Left side of a drive carrier: it holds the drive, guides it in the bay and carries three light bars. Datum: middle of the carrier's face; x right, y inward, z up.

- Drive: side at x -35.05 at most, from y 32.15 to 132.6. M3 countersunk screws at y 42 and 118.6, z -4.2, heads flush.
- Bay: wall at x -38, floor and roof at z ±8.2 at the tightest.
- Light bars: 1.2 square, 2.2 apart about z 1.9, at x -36.25. They spread to z 0 and ±3.5 at the rear, y 134.8, and in front pass to x -34.1.
- Front housing: a sheet on its back ends at y 22.1. Screws of 2.2 at (x, z) -30.3, -3.4 and -12.1, 3.4. Corner hooks with barbs at x -34.75, y 23. Above and below, from x -14 to -9.8, notches as deep as y 18.2 take the rail's tabs; the sheet is open there beyond z ±6.1.
- The right rail's arm lies behind this one between x -19 and -10.3, from y 24.3.

Plugging in puts about 23 N along it. V-0, 200,000 a year.

Between drive and bay there are 2.95 mm, so the rail is 2.8 thick, from x -35.1 to -37.9. PBT-GF30 V0 is stiff at that thickness, and moulding forms the light channel at no extra step. The tool parts at the inner face, so channel and drive holes lie along the pull.

The channel is 1.8 mm deep and leaves a 1 mm outer wall. Round the drive screws full-thickness bosses remain, because a flush M3 head is 1.55 deep. Two small lips snap over the top bar, and a keeper behind the drive has an eye for each bar's end.

In front a cross arm reaches to the lap, where it is about 2.2 thick and shares a screw with the other arm. Ledges catch the housing's hooks by 0.4 mm. A slit under the upper edge leaves a sprung bow, 1 mm thick and 36 long. Its crest, at z 8.2, just passes the lowest roof.

CAD program (CadQuery, mm):

```python
"""Left rail."""

from math import radians, sqrt, tan
import cadquery as cq

DRAFT = 0.5
PLAY = 0.1
EDGE = 0.4
BEVEL = 0.3
SLOPE = tan(radians(DRAFT))
RAIL_IN, HOLE_Y, HOLE_PITCH, HOLE_Z = 35.1, 42, 76.6, -4.2
HOLE_D, SINK_D = 3.2, 6.3  # countersinks to ISO 15065, for M3 screws to ISO 7046
HOLES = [(HOLE_Y, HOLE_Z), (HOLE_Y + HOLE_PITCH, HOLE_Z)]
WIDTH, HEIGHT, DEPTH, BACK_Y = 74, 15, 18.2, 22
LAMP_X = -34.1
LAMP_PITCH = 3.5
LAMPS = [(LAMP_X, k * LAMP_PITCH) for k in (-1, 0, 1)]
HOOK_X = 35.35
HOOK_Y = 23
BARB = 0.6
HOOK_GRIP = 0.4
SCREWS = [(-30.3, -3.4), (-12.1, 3.4), (32.7, 0)]
CLEAR_D = 2.4
SHEET = 0.1
GAP_Z = 6.1
RAIL_OUT = 37.9
RAIL_LOW = -7.8
RAIL_END = 134.8
RAIL_Y = 24.3
RIM = 1.3
LEFT_SHOULDER = 27.7  # from here the left rail's top falls to its bow
LEFT_TOP = 6.4  # low enough for its bow to pass under the bay's lowest roof
ROOF, SILL = LEFT_TOP - RIM, RAIL_LOW + RIM
TIP, TIP_TAPER, SHOULDER_Y = 1.3, 0.5, 33.2
ARM_Y, ARM_BACK, GUSSET_X, GUSSET_Y = BACK_Y + SHEET, 26.7, 32.2, 32
TAB = (9.8, 14)
TAB_Y = DEPTH + PLAY
TONGUE_X = 33.6
TONGUE_Y = 21.4
NOTCH_X, NOTCH_Y = HOOK_X - BARB - PLAY, HOOK_Y - PLAY / 2
LAP, LAP_SLANT = (-19, -10.3), 0.9  # the left arm lies in front of the right one
LAP_Y = RAIL_Y - (LAP[1] - LAP[0]) * SLOPE
BOW, BOW_RISE, BOW_T = (37.5, 73.5), 1.8, 1
LEFT_CORES = [((-31, -20.5), 2.6), ((-28, -20.5), -2.6)]
CORE_SLOT = 3.2
PIPE_WAY = -32.3
FLOOR_X, STRIP_END, HOLE_BOSS = -36.9, 101.5, 3.2
STRIP_TOP = HOLE_Z + HOLE_BOSS
KEY_Y, KEY = 88.5, (3, 3.4)  # rectangular pocket in the left rail
KEEPER_X, KEEPER_Y, KEEPER_LOW = 33.3, 133, -5.8  # holds the pipes' rear ends
LIP_Y, LIP_L, LIP_GRIP, LIP_WINDOW = (36, 75), 3, 0.5, 2  # snap lips in front of the rail's two small windows
PIPE = 1.2
PIPE_X = -36.25
PIPE_Z = 1.9
PIPE_PITCH = 2.2
PIPE_TOP, PIPE_IN = PIPE_Z + PIPE_PITCH + PIPE / 2, PIPE_X + PIPE / 2 + 0.05


def across(y, x=0, z=0):
    """The plane at depth y, with x and z as its axes; it faces the front."""
    return cq.Workplane("XZ", origin=(x, y, z))


def core(span, high, floor, mouth, z=0, corner=EDGE):
    """A drafted pocket along y; its sizes hold at the floor."""
    profile = cq.Sketch().rect(span[1] - span[0], high).vertices().fillet(corner)
    return across(floor, sum(span) / 2, z).placeSketch(profile).extrude(floor - mouth, taper=-DRAFT)


def block(x, y, z):
    """A box between two x, two y and two z."""
    return cq.Workplane("XY", origin=(x[0], y[0], z[0])).box(x[1] - x[0], y[1] - y[0], z[1] - z[0], centered=False)


def arm_back(x):
    """The rear face of a cross arm, drafted from its rail; x counts toward that rail."""
    return ARM_BACK - (GUSSET_X - x) * SLOPE


def rail(side, top, shoulder, arm_end, tip):
    """What the rails share: outline, bow, cross arm with tab and snap tongue, gussets and holes. side: 1 right, -1 left."""
    high, fall, tongue = HEIGHT / 2, (SHOULDER_Y - TAB_Y) * SLOPE, HOOK_X - BARB + HOOK_GRIP
    plan = [*arm_end, (TAB[0], ARM_Y), (TAB[0] + PLAY, TAB_Y), (TAB[1] - PLAY, TAB_Y), (TAB[1], ARM_Y),
            (TONGUE_X, ARM_Y), (TONGUE_X, TONGUE_Y), (NOTCH_X, TONGUE_Y), (tongue, NOTCH_Y - BARB), (tongue, NOTCH_Y), (NOTCH_X, NOTCH_Y),
            (NOTCH_X, RAIL_Y), (RAIL_OUT - TIP, RAIL_Y), (RAIL_OUT, RAIL_Y + TIP / 2), (RAIL_OUT, KEEPER_Y), (RAIL_OUT - TIP_TAPER, RAIL_END),
            *tip, (RAIL_IN, GUSSET_Y), (GUSSET_X, ARM_BACK)]  # the gusset ends short of the longest drive
    outline = (
        cq.Workplane("XY", origin=(0, 0, -HEIGHT))
        .polyline([(side * x, y) for x, y in plan])
        .close()
        .extrude(2 * HEIGHT)
    )
    part = (
        cq.Workplane("YZ")
        .moveTo(BOW[0], top)
        .threePointArc((sum(BOW) / 2, top + BOW_RISE), (BOW[1], top))
        .lineTo(RAIL_END - TIP, top)
        .lineTo(RAIL_END, top - TIP / 2)
        .lineTo(RAIL_END, RAIL_LOW + TIP)
        .lineTo(RAIL_END - TIP, RAIL_LOW)
        .lineTo(SHOULDER_Y, RAIL_LOW)
        .lineTo(TAB_Y, RAIL_LOW + fall)
        .lineTo(TAB_Y, high - fall)
        .lineTo(shoulder, high - (SHOULDER_Y - shoulder) * SLOPE)
        .lineTo(BOW[0] - 1, top)
        .close()
        .extrude(side * RAIL_OUT)
        .intersect(outline)
    )
    part = part.faces(">X" if side > 0 else "<X").edges("not |Z").fillet(BEVEL)
    part = part.cut(block((-WIDTH, WIDTH), (TAB_Y, ARM_Y), (-GAP_Z - PLAY, GAP_Z + PLAY)))

    long, tall, grow = GUSSET_Y - ARM_BACK, ROOF - SILL, (RAIL_IN - GUSSET_X) * SLOPE
    gusset_room = (
        cq.Workplane("YZ", origin=(side * RAIL_IN, arm_back(RAIL_IN) + long / 2, (ROOF + SILL) / 2))
        .rect(long, tall)
        .workplane(offset=side * (GUSSET_X - RAIL_IN))
        .rect(long + 2 * grow, tall + 2 * grow)
        .loft(ruled=True)
    )
    part = part.cut(gusset_room)

    outside = cq.Workplane(cq.Plane((side * RAIL_OUT, 0, 0), (0, 1, 0), (side, 0, 0)))
    part = part.copyWorkplane(outside).pushPoints([(y, side * z) for y, z in HOLES]).cskHole(HOLE_D, SINK_D, 90)
    return part.cut(across(ARM_Y).pushPoints(SCREWS).circle(CLEAR_D / 2).extrude(ARM_Y - ARM_BACK - PLAY))


def bow_slit(top):
    """Under a rail's bow: it turns the bow into a spring, which gives when the rail is pushed up against the bay's roof."""
    z, middle, half = top - 1.5 * BOW_T, sum(BOW) / 2, (BOW[1] - BOW[0]) / 2
    radius = (half**2 + BOW_RISE**2) / (2 * BOW_RISE)
    dy, dz = BOW_T / 2 * half / radius, BOW_T / 2 * (radius - BOW_RISE) / radius
    return (
        cq.Workplane("YZ")
        .moveTo(BOW[0] - dy, z + dz)
        .threePointArc((middle, z + BOW_RISE + BOW_T / 2), (BOW[1] + dy, z + dz))
        .tangentArcPoint((BOW[1] - dy, z - dz), relative=False)
        .threePointArc((middle, z + BOW_RISE - BOW_T / 2), (BOW[0] + dy, z - dz))
        .tangentArcPoint((BOW[0] - dy, z + dz), relative=False)
        .close()
        .extrude(-RAIL_OUT)
    )


def pipe_way():
    """The pipes' way through the left cross arm."""
    return core((FLOOR_X, PIPE_WAY), ROOF - SILL, ARM_BACK + PLAY, TONGUE_Y, (ROOF + SILL) / 2)


def channel():
    """The pipes' channel in the left rail; it runs over the strip and bosses that bear on the drive."""
    deep = -RAIL_IN - FLOOR_X
    rear_y = HOLE_Y + HOLE_PITCH
    foot = sqrt(HOLE_BOSS**2 - (HOLE_Z - SILL) ** 2)  # half a boss's width at the sill
    room = (
        cq.Workplane("YZ", origin=(FLOOR_X, 0, 0))
        .moveTo(BOW[0], ROOF)
        .threePointArc((sum(BOW) / 2, ROOF + BOW_RISE), (BOW[1], ROOF))
        .lineTo(KEEPER_Y, ROOF)
        .lineTo(KEEPER_Y, SILL)
        .lineTo(rear_y + foot, SILL)
        .threePointArc((rear_y, STRIP_TOP), (rear_y - foot, SILL))
        .lineTo(STRIP_END, SILL)
        .lineTo(STRIP_END, STRIP_TOP)
        .lineTo(HOLE_Y, STRIP_TOP)
        .threePointArc((HOLE_Y - HOLE_BOSS, HOLE_Z), (HOLE_Y - foot, SILL))
        .lineTo(ARM_BACK, SILL)
        .lineTo(ARM_BACK, ROOF)
        .close()
        .extrude(deep)
    )
    key = cq.Workplane("YZ", origin=(FLOOR_X, KEY_Y, HOLE_Z)).rect(*KEY).extrude(deep)
    return room.union(key)


end = -LAP[0] + LAP_SLANT
keeper = [(RAIL_IN, RAIL_END), (KEEPER_X, RAIL_END - 2 * PLAY), (KEEPER_X, KEEPER_Y + 2 * PLAY), (RAIL_IN, KEEPER_Y)]
left = rail(-1, LEFT_TOP, LEFT_SHOULDER, [(end, arm_back(end)), (-LAP[0], RAIL_Y), (-LAP[1], LAP_Y), (-LAP[1] - LAP_SLANT, ARM_Y)], keeper)
left = left.cut(pipe_way()).cut(channel())
for span, z in LEFT_CORES:
    left = left.cut(core(span, CORE_SLOT, ARM_BACK, ARM_Y, z))

# Two lips snap over the top pipe, each with a window behind it
for y in LIP_Y:
    lip = (
        across(y + LIP_L / 2)
        .polyline([(PIPE_IN, ROOF), (PIPE_IN, PIPE_TOP - LIP_GRIP), (-RAIL_IN, PIPE_TOP), (-RAIL_IN, ROOF)])
        .close()
        .extrude(LIP_L)
    )
    left = left.union(lip).cut(block((-RAIL_OUT, FLOOR_X), (y - LIP_L / 2, y + LIP_L / 2), (ROOF - LIP_WINDOW, ROOF)))
left = left.cut(bow_slit(LEFT_TOP))

# The keeper stands behind the drive, stepped up from the rail's foot, and has an eye for each pipe
left = left.cut(block((-RAIL_IN, 0), (KEEPER_Y, RAIL_END), (RAIL_LOW, KEEPER_LOW)))
for _, z in LAMPS:
    left = left.cut(block((-RAIL_OUT, PIPE_IN), (KEEPER_Y, RAIL_END), (z - PIPE / 2 - PLAY, z + PIPE / 2 + PLAY)))

result = left
```
